The ends of a bottle-gripping head need closing, so that nothing it bumps into end-on reaches its air lines; with two ends per head, that is 800 pieces a year. Take the underside of the head's top plate and its long centre line as datums. The side plates stand 80 mm apart and reach 248 mm down. Between them three bars end 8 mm short of the side plates' edges, the lowest without threads there. One is an air bar with M6 threads 26 mm to each side of the centre line, 145 mm down. Another is a round 20 mm tie bar with an M6 thread in its end, 62 mm down, which the part must also hold. The head hangs at the end of a robot arm in a damp hall.

A flat plate does all of this, so I cut it by laser from 6061-T6 and leave out bends and machining. Aluminium keeps the hanging mass low, and anodising protects it from the damp.

It is 8 mm thick, which brings its face level with the edges of the side plates. The width of 79 mm leaves half a millimetre to each side plate, so it drops in without fitting. It starts 1 mm under the top plate, so it can't hold that plate off its seat, and ends level with the side plates at 248 mm.

Three holes of 6.6 mm take M6 screws: two into the air bar and one into the tie bar. Three points well apart hold the plate flat and square. The outline and holes are symmetrical about the centre line, so the same piece fits both ends.

CAD program (FreeCAD, mm):

```python
"""Head end plate."""

import FreeCAD as App
import Part
from FreeCAD import Vector


def grid(us, vs):
    return [(u, v) for u in us for v in vs]


CLEARANCE = {3: 3.4, 4: 4.5, 5: 5.5, 6: 6.6, 8: 9, 10: 11, 12: 13.5, 16: 17.5, 20: 22}  # ISO 273
HEAD_W = 80
HEAD_H = 248
END_T = 8
MANIFOLD_Z = -145
TIE_ROD_Z = -62
END_SCREWS = grid([-26, 26], [MANIFOLD_Z]) + [(0, TIE_ROD_Z)]


def rounded_box(u0, u1, v0, v1, r, t):
    """A plate of thickness t with its four upright edges rounded."""
    box = Part.makeBox(u1 - u0, v1 - v0, t, Vector(u0, v0, 0))
    uprights = [e for e in box.Edges if abs(e.CenterOfMass.z - t / 2) < 1e-6]
    return box.makeFillet(r, uprights)


t = END_T
holes = [(CLEARANCE[6], END_SCREWS)]

part = rounded_box(0.5 - HEAD_W / 2, HEAD_W / 2 - 0.5, -HEAD_H, -1, 2, t)
for d, spots in holes:
    for u, v in spots:
        part = part.cut(Part.makeCylinder(d / 2, t + 2, Vector(u, v, -1)))

result = part
Part.show(result)
```
